A sheet-metal hood covers an ejector on top of a cabinet. Each of its two open ends needs a closure, which also ties the hood to the cabinet.

- Opening: 276 mm wide and 158 mm high inside, with 2 mm radii in the upper corners. The closure is joined to the hood for good, flush with its edge.
- Cabinet top: 2 mm sheet with two 4.5 mm holes, 100 mm to each side of the middle and 28 mm inward from the closure's outer face. M4 screws come up from inside the cabinet.
- Load: tugs from a 36 mm hose on the hood.
- Room: the middle 150 mm of the 246 mm long hood belongs to the ejector.
- Two per machine, 300 a year.

The closure and the hold-down can be one piece. A 2 mm DC01 sheet, 276 mm wide, stands in the opening and folds inward at the bottom into a 40 mm lip that rests on the cabinet. It is laser-cut, bent once, and powder-coated after welding.

The lip carries the screws. Two millimetres hold fewer than three turns of an M4 thread, so two 5.4 mm holes take pressed-in nuts. Their bodies sit 8 mm from the lip's free edge and well clear of the bend. The lip ends 83 mm from the hood's middle, outside the ejector's space.

The upper corners are rounded to 2 mm and follow the hood's bends, so the weld seam has no gap to fill there.

The model, in FreeCAD:

```python
"""Box end. The origin is the hood's middle, on the cabinet's top; the closure's outer face stands at y = -123."""

import math
import FreeCAD as App
import Part
from FreeCAD import Vector

CLINCH = {4: (5.4, 7.9), 5: (6.4, 8.7)}  # self-clinching nuts: hole and body
SHEET = 2
BEND_R = 2
BOX_W, BOX_L, BOX_H, BOX_LIP, BOX_SCREW_X = 280, 246, 160, 40, 100
BOX_SCREW_Y = BOX_L / 2 - 28


def folded(x, y, top, lip, t=SHEET, r=BEND_R):
    """The section of a bent sheet: its outer faces meet at (x, y, 0), and the metal lies inside them."""
    centre = Vector(x, y + r + t, r + t)
    middle = Vector(0, -math.sqrt(0.5), -math.sqrt(0.5))
    a, b = Vector(x, y, top), Vector(x, y, r + t)
    c, d = Vector(x, y + r + t, 0), Vector(x, y + lip, 0)
    e, f = Vector(x, y + lip, t), Vector(x, y + r + t, t)
    g, h = Vector(x, y + t, r + t), Vector(x, y + t, top)
    edges = [
        Part.LineSegment(a, b).toShape(),
        Part.Arc(b, centre + middle * (r + t), c).toShape(),
        Part.LineSegment(c, d).toShape(),
        Part.LineSegment(d, e).toShape(),
        Part.LineSegment(e, f).toShape(),
        Part.Arc(f, centre + middle * r, g).toShape(),
        Part.LineSegment(g, h).toShape(),
        Part.LineSegment(h, a).toShape(),
    ]
    return Part.Face(Part.Wire(edges))


BOX_SCREWS = [(x, y) for x in (-BOX_SCREW_X, BOX_SCREW_X) for y in (-BOX_SCREW_Y, BOX_SCREW_Y)]


def box_nuts():
    return [
        Part.makeCylinder(CLINCH[4][0] / 2, SHEET + 2, Vector(x, y, -1))
        for x, y in BOX_SCREWS if y < 0
    ]


half_width = BOX_W / 2 - SHEET
top = BOX_H - SHEET

end = folded(-half_width, -BOX_L / 2, top, BOX_LIP).extrude(Vector(2 * half_width, 0, 0))

# the upper corners of the upright sheet
corners = [
    e for e in end.Edges
    if abs(e.CenterOfMass.z - top) < 1e-3 and abs(abs(e.CenterOfMass.x) - half_width) < 1e-3
]
end = end.makeFillet(BEND_R, corners)
end = end.cut(box_nuts())

result = end
Part.show(result)
```
